Branches and falling tops strike the saw motor of a harvester head from its end and from above, and this cover must keep them off. Measure from the motor's axis and the deck it stands on: u along the parked saw, v to the rear. The saw box has an upright end wall at u -120, flat from v 0 to 145, with M6 threads at v 24 and 110, 21 mm below the deck's top. An upright rear plate, joined to the cover, stands at v 205. The motor is 120 mm across at its foot, and the screws on its valve block end 175 mm above the deck. The block's corner nearest the end wall stands at u -48, v 6, 170 mm above the deck. Hoses leave on the side away from the end wall. The force of a blow isn't known. 150 a year.

Blows come from the end and from above, so one strip of sheet can cover both. It rises from the end wall, leans in over the motor and turns into a roof. I use 3.04 mm mild steel, laser-cut and bent twice with 4 mm inside radii. It dents before it cracks and can be beaten straight.

The foot overlaps the wall by two 7 mm holes for the M6 screws. Just above the deck the sheet leans inward at 13 degrees, up to a bend at u -75. A lean of 22 degrees, to u -42, would shed branches better, but the valve block's corner would lie only 5 mm behind the sheet; here it lies 32 mm behind, which leaves room for a dent. Wood on steel has a friction of 0.2 to 0.6, and this slope overcomes only 0.24, so many branches that strike it level will dent it rather than slide up and off. The roof's underside is 205 mm above the deck, which leaves 30 mm over the block's screws for a dent.

The rear edge is straight and meets the rear plate for welding, which stiffens both. The plate's sloping edge has to follow the sheet, so I ask its designer to move the top of that edge from u -42 to u -75. The roof stops at u 69, so the hoses have a free way out. Its front corner would cover no part of the motor, so it is cut off from u 25, v -60 to u 69, v -16, just outside the motor's foot.

The motor reaches forward to v -60, so the sheet does too, from foot to roof. A sheet that began at v 4 at the foot and at v 60 at the roof would leave the front of the motor bare, from the end as well as from above. The front 60 mm of the foot has no wall behind it, so the sheet gives more there under a blow than further back.

The part in build123d (millimetres):

```python
"""Saw guard. Heights in the constants count from 157 below the deck's top.

The solid lies with its foot flat: x runs up from the foot's lower edge, 33 below the deck's top, y is minus v, and z runs along u from the foot's outer face at u -123.04.
"""

import math
from collections import namedtuple
from build123d import *

T3 = 3.04
SHEET_BEND = 4
BOX_END = -120
BOX_BACK = 205
GUARD_SCREW_Z = 136
GUARD_SCREWS_V = (24, 110)
GUARD_HOLE = 7
GUARD_FOOT, GUARD_KNEE, GUARD_TOP, GUARD_EAVE, GUARD_NOSE = 124, 164, 365, -75, 69
GUARD_FRONT_V = (-60, -16, 90)  # from the foot to the roof's cut corner, and at both ends of the roof's nose
GUARD_ROOF_END = 50


def outline(corners):
    """A polygon; a third number rounds that corner."""
    with BuildSketch() as sketch:
        Polygon(*[c[:2] for c in corners], align=None)
        for x, y, radius in (c for c in corners if len(c) > 2):
            fillet(sketch.vertices().sort_by_distance((x, y, 0))[0], radius)
    return sketch.sketch


class Bend(namedtuple("Bend", "start angle radius thickness")):
    """A bend across a blank, from x = start on; a positive angle folds up."""

    @property
    def k(self):
        return 0.38 if self.radius <= self.thickness else 0.43 if self.radius <= 3 * self.thickness else 0.5

    @property
    def end(self):
        return self.start + math.radians(abs(self.angle)) * (self.radius + self.k * self.thickness)


def develop(path, thickness):
    """The length of the blank, and its bends, for a strip whose left face follows path (x, y, radius of that face)."""
    headings = [math.atan2(b[1] - a[1], b[0] - a[0]) for a, b in zip(path, path[1:])]
    reach, setback, bends = 0, 0, []
    for k, corner in enumerate(path[1:-1]):
        angle = (math.degrees(headings[k] - headings[k + 1]) + 180) % 360 - 180
        tangent = corner[2] * math.tan(math.radians(abs(angle) / 2))
        start = reach + math.dist(path[k][:2], corner[:2]) - setback - tangent
        bends.append(Bend(start, angle, corner[2] - thickness * (angle > 0), thickness))
        reach, setback = bends[-1].end, tangent
    return reach + math.dist(path[-2][:2], path[-1][:2]) - setback, bends


def flats(bends):
    """Where each flat of a blank lies once it is bent."""
    places = [Location()]
    for bend in bends:
        hinge = Pos(bend.start, 0, bend.radius + bend.thickness if bend.angle > 0 else -bend.radius)
        places.append(places[-1] * hinge * Rot(0, -bend.angle, 0) * hinge.inverse() * Pos(bend.start - bend.end, 0, 0))
    return places


def fold(blank, bends):
    """Extrudes the flats of a blank and revolves its bends."""
    far, thickness = 3000, bends[0].thickness
    band = lambda a, b: blank & Face(Wire.make_polygon([(a, -far), (b, -far), (b, far), (a, far)]))
    for place, a, b in zip(flats(bends), [-far, *(bend.end for bend in bends)], [*(bend.start for bend in bends), far]):
        extrude([place * face for face in band(a, b).faces()], thickness, dir=Plane(place).z_dir)
    for place, bend in zip(flats(bends), bends):
        box = band(bend.start + 0.1, bend.end - 0.1).bounding_box()
        section = Face(Wire.make_polygon([(bend.start, y, z) for y, z in ((box.min.Y, 0), (box.max.Y, 0), (box.max.Y, thickness), (box.min.Y, thickness))]))
        hinge = Axis((bend.start, 0, bend.radius + thickness if bend.angle > 0 else -bend.radius), (0, -math.copysign(1, bend.angle), 0))
        revolve(place * section, hinge.located(place), abs(bend.angle))


GUARD_U, GUARD_V = BOX_END - T3, BOX_BACK
GUARD_PATH = [(GUARD_U, GUARD_FOOT), (GUARD_U, GUARD_KNEE, SHEET_BEND + T3), (GUARD_EAVE, GUARD_TOP, SHEET_BEND + T3), (GUARD_NOSE, GUARD_TOP)]
GUARD_L, GUARD_BENDS = develop(GUARD_PATH, T3)


def saw_guard_blank():
    """y is minus v."""
    front_v, cut_v, nose_v = GUARD_FRONT_V
    with BuildSketch() as blank:
        add(outline([(0, -GUARD_V), (GUARD_L - GUARD_NOSE + GUARD_ROOF_END, -GUARD_V), (GUARD_L, -nose_v, 20), (GUARD_L, -cut_v, 20), (GUARD_L + front_v - cut_v, -front_v, 20), (0, -front_v, 6)]))
        with Locations(*[(GUARD_SCREW_Z - GUARD_FOOT, -v) for v in GUARD_SCREWS_V]):
            Circle(GUARD_HOLE / 2, mode=Mode.SUBTRACT)
    return blank.sketch


with BuildPart() as piece:
    fold(saw_guard_blank(), GUARD_BENDS)

result = piece.part
```
